This is the turning body between a robot's base and its shoulder. Datum: the vertical axis at floor level, x rearward, y towards the upper arm, z up.

- Base gearbox: seat at z = 570, body 420 mm, 24 M16 on a 510 mm circle.
- Shoulder gearbox: the same pattern, seat at y = 110, axis along y at x = -500, z = 1,045. Its flange is 580 mm across, and from y = 145 outward the upper arm's stops take up a radius of 302 mm.
- Base motor: 190 mm square, on the vertical axis from z = 795 to 1,064. It lifts out upward.
- Shoulder motor: the same size, from y = 43 to -226. It withdraws towards -y.
- An 80 mm pin, 125 mm deep from y = 200, at x = 478, z = 885. It carries 71 kN at y = 320, from a balancer that hangs down to z = 644 beyond y = 240.
- Cables rise from beneath and leave towards +y. Three clamps hold them, each by two M6: under the floor, on it and outside the port.
- Holder of the zeroing cartridge: two M6, 31 mm apart, at a radius of 421 mm, 65° from +x towards +y, z = 582.
- One M16 thread for lashing, on the side away from the upper arm.

Fixed parts end at z = 564. Above z = 700 the upper arm sweeps everything beyond y = 204. Tilting moment is 31 kN·m, peak shoulder torque 27 kN·m. Expect knocks and hosing. 500 a year.

Stiffness between the two gearboxes matters most, and weight here loads no lifting drive. So I choose ductile iron, sand-cast on its side round two cores, as a shell that also shields the sides of both motors, all but the upper back of the base motor. Its walls are mostly 20 to 30 mm, but only 15 mm where the front slopes in below the shoulder, near z = 665.

The shell thickens where screws pull: about 40 mm at the base seat and 45 mm at the shoulder, enough for M16 threads 29 mm deep. Both seats are milled on the gantry, and the threads drilled in a jig.

The pin's load acts 120 mm outside its boss, which makes 8.5 kN·m. The boss is therefore a barrel right across the rear, from y = -110 to 200, with at least 20 mm of iron round the bore.

The shoulder motor leaves through a 388 mm round opening, and the base motor through a window 413 x 345 mm in the sloping back. A slot in the floor and a 100 mm port let the cables through. The underside is at z = 572, 8 mm above the fixed parts.

With a rim that stopped at y = -203, the shoulder motor's end would stand 23 mm out of its opening, where a knock could reach it. The rim therefore runs out to y = -235, 9 mm past the motor. The base motor's back lies open in its window above z = 965, where a narrow object can still reach it, but no part of it stands out past the line of the sloping back.

The model, in CadQuery:

```python
"""Column."""

import math
import cadquery as cq


def circle_of(pcd, count, first=0.5):
    """Evenly spaced places; the first lies that share of a step past +x."""
    return [polar(pcd / 2, 360 * (k + first) / count) for k in range(count)]


def polar(r, degrees):
    return r * math.cos(math.radians(degrees)), r * math.sin(math.radians(degrees))


def corners(x, y):
    return [(x, y), (-x, y), (-x, -y), (x, -y)]


def plane(origin, x_dir, z_dir):
    return cq.Plane(cq.Vector(*origin), cq.Vector(*x_dir), cq.Vector(*z_dir))


def facing(way, x=0, y=0, z=0):
    """The plane through a point that looks along an axis."""
    out = tuple((1 if way[0] == "+" else -1) * (way[1] == a) for a in "XYZ")
    return plane((x, y, z), (0, 1, 0) if way[1] == "X" else (1, 0, 0), out)


def radial(r, degrees, z):
    return plane((*polar(r, degrees), z), (0, 0, 1), (*polar(1, degrees), 0))


ONE = [(0, 0)]
SHOULDER_X, SHOULDER_Z = -500, 1045
STOCK = 3
DRAFT = 1.5
LEAD_IN = 0.5
PITCH = {6: 1, 16: 2}


class MAIN:
    flange = 580
    body = 420
    case_points = circle_of(510, 24)


ZEROS = {"A1": -90}


class GAUGE:
    reach = 42
    pad = 3


class HOLDER:
    t = 20
    eye = 40
    points = circle_of(31, 2)


FLANGE_FACE = -67
DECK_Z = 570


class FRAME:
    top = 440


class POST:
    r = 461
    angle = -25
    seat = FRAME.top + GAUGE.pad
    height = 107


class CLAMP:
    w = 90
    h = 35
    points = circle_of(70, 2, 1)


class LOOP_CLAMP:
    points = circle_of(84, 2, 1)


LOOP_R, LOOP_ANGLE = 342, 70  # of the cable loop under the column; the clamp on the underside sits 8 further out
COLUMN_ROWS = [
    (582, -385, 405, 418, 418, 190, 2.1, 2.1), (630, -455, 406, 385, 410, 190, 2.0, 2.2), (700, -570, 407, 310, 398, 190, 2.3, 2.4),
    (800, -690, 408, 225, 372, 190, 3.6, 2.8), (890, -748, 408, 196, 335, 190, 5, 3.4), (935, -765, 398, 190, 312, 190, 5.3, 3.6),
    (954, -770, 350, 190, 300, 190, 5.4, 3.8), (968, -773, 255, 190, 290, 190, 5.4, 4.2), (1045, -780, 115, 190, 250, 190, 5.4, 4.2),
    (1110, -773, -5, 190, 215, 190, 5, 4), (1160, -756, -135, 190, 195, 190, 4.6, 3.8), (1200, -734, -228, 188, 188, 190, 4.2, 3.6),
    (1240, -701, -290, 183, 183, 190, 3.6, 3.4), (1280, -652, -346, 163, 163, 190, 2.9, 2.9), (1300, -616, -384, 125, 125, 190, 2.5, 2.5),
    (1316, -572, -428, 66, 66, 170, 2.2, 2.2), (1324.5, -528, -472, 22, 22, 110, 2, 2)]


class COLUMN:
    wall = 20
    far_fullness = 6
    flare = (-380, 120)
    underside = DECK_Z + 2
    floor = 612
    seat_y = 110
    seat_wall = 45
    relief = 304
    opening = 388


DECK_OUTLINE = [(0, DECK_Z - STOCK), (292, DECK_Z - STOCK), (297, COLUMN.underside), (428, COLUMN.underside), (428, 592), (420, 601), (246, 616), (232, 650), (210, 662), (170, 668), (0, 668)]
OPENING_RIM = [(0, -235), (207, -235), (238, -176), (244, -100), (0, -100)]  # radius, y; it ends 9 past the shoulder motor, to keep knocks off


class WINDOW:
    x = (-135, 278)
    near = 205
    far = 140
    fullness = (3, 4.5)
    bottom = 900


class PIVOT:
    x = 478
    z = 885
    root = 370
    rows = ((-110 - STOCK, 55), (0, 71), (200 + STOCK, 66))
    near = -110
    far = 200
    core = 44
    seat = 80
    deep = 125
    pad = (-108, -14, 6)


class PIVOT_POCKET:
    x = (340, 418)
    y = (-85, 170)
    h = 74


class CABLE_SLOT:
    x = 345
    y = -15
    w = 74
    length = 270


class CABLE_PORT:
    x = -290
    z = 685
    d = 100
    clamp_y = 232


class LASHING_BOSS:
    angle = -60
    z = 632
    d = 64
    face = 428


DECK_SEAT = facing("-Z", z=DECK_Z)
SHOULDER_SEAT = facing("+Y", SHOULDER_X, COLUMN.seat_y, SHOULDER_Z)
SHOULDER_AXIS, PIVOT_AXIS = facing("+Y", SHOULDER_X, 0, SHOULDER_Z), facing("+Y", PIVOT.x, 0, PIVOT.z)
DECK_PAD = plane((CABLE_PORT.x, CABLE_PORT.clamp_y, CABLE_PORT.z - CLAMP.h), (1, 0, 0), (0, *polar(1, 90 - DRAFT)))
HOLDER_FACE = radial(POST.r - HOLDER.eye, POST.angle - ZEROS["A1"], POST.seat + POST.height + GAUGE.reach - HOLDER.t / 2)
LASHING_FACE = radial(LASHING_BOSS.face, LASHING_BOSS.angle, LASHING_BOSS.z)
FLOOR_CLAMP_ANGLE = -80
COLUMN_HOLES = [  # face, points, thread, depth
    (DECK_SEAT, MAIN.case_points, 16, 29),
    (SHOULDER_SEAT, MAIN.case_points, 16, 29),
    (HOLDER_FACE, HOLDER.points, 6, 12),
    (plane((*polar(LOOP_R + 8, LOOP_ANGLE), COLUMN.underside), (*polar(1, LOOP_ANGLE), 0), (0, 0, -1)), LOOP_CLAMP.points, 6, 14),
    (plane((*polar(295, FLOOR_CLAMP_ANGLE), COLUMN.floor), (*polar(1, FLOOR_CLAMP_ANGLE), 0), (0, 0, 1)), CLAMP.points, 6, 14),
    (DECK_PAD, CLAMP.points, 6, 14),
    (LASHING_FACE, ONE, 16, 18)]


def spin(points, on=facing("+Z")):
    """Revolves an outline of (radius, height) about the normal of a plane."""
    return cq.Workplane(cq.Plane(on.origin, on.xDir, -on.yDir)).polyline(points).close().revolve(360, (0, 0, 0), (0, 1, 0))


def disc(d, z0, z1, on=facing("+Z")):
    return cq.Workplane(on).workplane(offset=z0).circle(d / 2).extrude(z1 - z0)


def seat(d, depth, on, above=10):
    """A bored seat with a lead-in at its mouth."""
    return spin([(0, -depth), (d / 2, -depth), (d / 2, -LEAD_IN), (d / 2 + LEAD_IN, 0), (d / 2 + LEAD_IN, above), (0, above)], on)


def flat(on, x0, x1, width):
    """A flat milled on a round wall."""
    return cq.Workplane(on).moveTo((x0 + x1) / 2, 0).rect(x1 - x0, width).extrude(20)


def drill(body, face, points, d, depth):
    """Cuts a set of tapped holes; threads are plain, at their major diameter."""
    pitch = PITCH[d]
    thread = cq.Workplane(face).workplane(offset=1).pushPoints(points).circle(d / 2).extrude(-depth - 1)
    core = cq.Workplane(face).pushPoints(points).circle((d - pitch) / 2).extrude(-depth - 3 * pitch)
    return body.cut(thread).cut(core)


def tangents(circles):
    """The straight stretches of a band laid anticlockwise round circles (x, y, r)."""
    lines = []
    for (x0, y0, r0), (x1, y1, r1) in zip(circles, circles[1:] + circles[:1]):
        turn = math.atan2(y1 - y0, x1 - x0) - math.acos((r0 - r1) / math.hypot(x1 - x0, y1 - y0))
        lines.append(((x0 + r0 * math.cos(turn), y0 + r0 * math.sin(turn)), (x1 + r1 * math.cos(turn), y1 + r1 * math.sin(turn))))
    return lines


def hull(circles, on, z=0):
    """Such a band as a wire, at a height over a plane."""
    lines = [(cq.Vector(*a, 0), cq.Vector(*b, 0)) for a, b in tangents(circles)]
    edges = []
    for (a, b), (c, _) in zip(lines, lines[1:] + lines[:1]):
        edges += [cq.Edge.makeLine(a, b), cq.Edge.makeTangentArc(b, b - a, c)]
    return cq.Wire.assembleEdges(edges).moved(on.location * cq.Location(cq.Vector(0, 0, z)))


def oblong(w, h, r, x=0, y=0):
    return [(x + u, y + v, r) for u, v in corners(w / 2 - r, h / 2 - r)]


def half_section(place, a0, a1, depth, fullness, slope, count=16):
    """Half an outline from a1 to a0 on the parting, depth(a) deep. Fullness 2 is an ellipse, 6 nearly square; the sides lean in by slope."""
    middle, half = (a0 + a1) / 2, (a1 - a0) / 2
    lean = min(slope * abs(depth(middle)), 0.5 * half)
    fine = []
    for k in range(401):
        turn, power = k * math.pi / 400, 2 / fullness[k < 200]
        rise = math.sin(turn) ** power if 0 < k < 400 else 0
        a = middle + (half - lean * rise) * math.copysign(abs(math.cos(turn)) ** power, math.cos(turn))
        fine.append(place(a, depth(a) * rise))
    run = [0]
    for p, q in zip(fine, fine[1:]):
        run.append(run[-1] + (q - p).Length)
    points, i = [fine[0]], 0
    for k in range(1, count):
        s = run[-1] * k / count
        while run[i + 1] <= s:
            i += 1
        points.append(fine[i] + (fine[i + 1] - fine[i]) * ((s - run[i]) / (run[i + 1] - run[i])))
    points.append(fine[-1])
    ways = [(place(-lean, way * depth(middle)) - place(0, 0)).normalized() * (run[-1] / count) for way in (1, -1)]
    return cq.Edge.makeSpline(points, tangents=ways, parameters=list(range(count + 1)), scale=False)


def strips(curve, count, step=2):
    """Such a half outline in short stretches, for a large surface."""
    path = curve._geomAdaptor()
    return [
        cq.Edge.makeSpline(
            [cq.Vector(path.Value(k + i)) for i in range(step + 1)],
            tangents=[cq.Vector(path.DN(k + i, 1)) for i in (0, step)],
            parameters=list(range(step + 1)),
            scale=False,
        )
        for k in range(0, count, step)
    ]


def even(rows, count):
    """Rows at even steps, on curves that pass through the given ones and never overshoot them."""
    gaps = [math.hypot(b[0] - a[0], max(abs(v - u) for u, v in zip(a[1:5], b[1:5]))) for a, b in zip(rows, rows[1:])]
    rates = [[(v - u) / h for u, v in zip(a, b)] for a, b, h in zip(rows, rows[1:], gaps)]
    slopes = [rates[0], *([2 * p * q / (p + q) if p * q > 0 else 0 for p, q in zip(a, b)] for a, b in zip(rates, rates[1:])), rates[-1]]
    out = []
    for i in range(count):
        s, k = i * sum(gaps) / (count - 1), 0
        while k < len(gaps) - 1 and s > gaps[k]:
            s, k = s - gaps[k], k + 1
        t, h = s / gaps[k], gaps[k]
        out.append([(1 + 2 * t) * (1 - t) ** 2 * a + t * (1 - t) ** 2 * h * p + t * t * (3 - 2 * t) * b + t * t * (t - 1) * h * q for a, b, p, q in zip(rows[k], rows[k + 1], slopes[k], slopes[k + 1])])
    return out


def column_outline(z, x0, x1, shoulder, belly, far, front, rear):
    def near(x):
        t = min(max((x - COLUMN.flare[0]) / (COLUMN.flare[1] - COLUMN.flare[0]), 0), 1)
        return -shoulder - (belly - shoulder) * t * t * (3 - 2 * t)

    def place(x, y):
        return cq.Vector(x, y, z)

    slope = math.tan(math.radians(2 * DRAFT))
    halves = (near, (front, rear)), (lambda x: far, (COLUMN.far_fullness,) * 2)
    return [strips(half_section(place, x0, x1, depth, fullness, slope, 20), 20) for depth, fullness in halves]


def column_section(*row):
    near, far = column_outline(*row)
    return cq.Wire.assembleEdges(near + far)


def column_core(rows, count=18):
    # The cored inside, in flat facets
    rings = []
    for row in even(rows, count):
        near, far = column_outline(*row)
        rings.append([edge.startPoint() for edge in near] + [edge.endPoint() for edge in far[::-1]])
    facets = [three for low, high in zip(rings, rings[1:]) for k in range(len(low)) for three in ((low[k - 1], low[k], high[k]), (low[k - 1], high[k], high[k - 1]))]
    faces = [cq.Face.makeFromWires(cq.Wire.makePolygon(points, close=True)) for points in (rings[0][::-1], rings[-1], *facets)]
    return cq.Solid.makeSolid(cq.Shell.makeShell(faces))


def column_skin():
    skin = cq.Workplane(obj=cq.Solid.makeLoft([column_section(*row) for row in even(COLUMN_ROWS, 40)]))
    skin = skin.union(spin(DECK_OUTLINE)).union(spin(OPENING_RIM, SHOULDER_AXIS))
    barrel = [hull([(0, 0, r), (PIVOT.root - PIVOT.x, 0, r - 8)], PIVOT_AXIS, y) for y, r in PIVOT.rows]
    skin = skin.union(cq.Solid.makeLoft(barrel, True))
    x0, x1, high = PIVOT.pad  # the flat pad on top of the pivot's barrel
    top = [hull(oblong(x1 - x0 - abs(y) / 10, 30, 4, (x0 + x1) / 2, 15 - r - high), PIVOT_AXIS, 0.92 * y) for y, r in PIVOT.rows]
    skin = skin.union(cq.Solid.makeLoft(top, True))
    pad = cq.Plane(DECK_PAD.location * facing("+Y", z=-30).location)
    skin = skin.union(cq.Solid.makeLoft([hull(oblong(w, 60, 4), pad, y) for w, y in ((CLAMP.w + 16, -80), (CLAMP.w + 8, 20))], True))
    return skin.union(spin([(0, -30), (LASHING_BOSS.d / 2 + 12, -30), (LASHING_BOSS.d / 2 - 10, 0), (0, 0)], LASHING_FACE))


def column_window(top):
    """The upright opening through which the base motor is lowered."""
    def place(x, y):
        return cq.Vector(x, y, WINDOW.bottom)

    halves = [half_section(place, *WINDOW.x, lambda x: deep, (n, n), 0.04) for deep, n in zip((-WINDOW.near, WINDOW.far), WINDOW.fullness)]
    face = cq.Face.makeFromWires(cq.Wire.assembleEdges(halves))
    return cq.Solid.extrudeLinear(face, cq.Vector(0, 0, top - WINDOW.bottom))


def column_room():
    wall = COLUMN.wall
    rows = [(z - wall * (z > 900), x0 + 1.5 * wall, x1 - wall, shoulder - wall * (1.4 if z < 850 else 1), belly - wall, far - wall, *full) for z, x0, x1, shoulder, belly, far, *full in COLUMN_ROWS[:-1]]
    (x0, x1), (y0, y1) = PIVOT_POCKET.x, PIVOT_POCKET.y
    pocket = (
        cq.Workplane(facing("+Y", (x0 + x1) / 2, y0, PIVOT.z))
        .rect(x1 - x0, PIVOT_POCKET.h)
        .extrude(y1 - y0)
        .edges("|Y")
        .fillet(20)
    )
    return (
        cq.Workplane(obj=column_core(rows))
        .cut(disc(1200, DECK_Z, COLUMN.floor))
        .cut(disc(2 * (COLUMN.relief + wall), -COLUMN.seat_wall, 120, SHOULDER_SEAT))
        .union(pocket)
    )


def column_openings():
    """Cored openings: motor window, shoulder opening, the two reducer bores, cable slot, cable port and the pivot's hole."""
    slot = cq.Workplane(facing("+Z", CABLE_SLOT.x, CABLE_SLOT.y, DECK_Z - 20)).slot2D(CABLE_SLOT.length, CABLE_SLOT.w, 90).extrude(65)
    return [
        column_window(1230),
        disc(COLUMN.opening, -260, -100, SHOULDER_AXIS),
        disc(MAIN.body - 2 * STOCK, -60, 20, SHOULDER_SEAT),
        disc(MAIN.body - 2 * STOCK, DECK_Z - 20, DECK_Z - FLANGE_FACE + 11),
        slot,
        disc(CABLE_PORT.d, 130, 205, facing("+Y", CABLE_PORT.x, 0, CABLE_PORT.z)),
        disc(PIVOT.core, PIVOT.near - 20, PIVOT.far + 20, PIVOT_AXIS),
    ]


def shoulder_relief():
    """The cast step that clears the shoulder gearbox's flange and the stops in front of it."""
    return spin([(0, STOCK), (COLUMN.relief, STOCK), (COLUMN.relief + 4, STOCK + 100), (0, STOCK + 100)], SHOULDER_SEAT)


column = column_skin().cut(column_room())
for opening in (shoulder_relief(), *column_openings()):
    column = column.cut(opening)
column = (
    column.cut(disc(620, DECK_Z - 10, DECK_Z))
    .cut(seat(MAIN.body, 38, DECK_SEAT))
    .cut(disc(MAIN.flange + 10, 0, 10, SHOULDER_SEAT))
    .cut(seat(MAIN.body, 38, SHOULDER_SEAT))
    .cut(flat(HOLDER_FACE, -12, 20, 200))
    .cut(disc(PIVOT.seat + 14, PIVOT.far, PIVOT.far + 10, PIVOT_AXIS))
    .cut(disc(74, PIVOT.near - 10, PIVOT.near, PIVOT_AXIS))
    .cut(seat(PIVOT.seat, PIVOT.deep, facing("+Y", PIVOT.x, PIVOT.far, PIVOT.z)))
)
for holes in COLUMN_HOLES:
    column = drill(column, *holes)

result = column
```
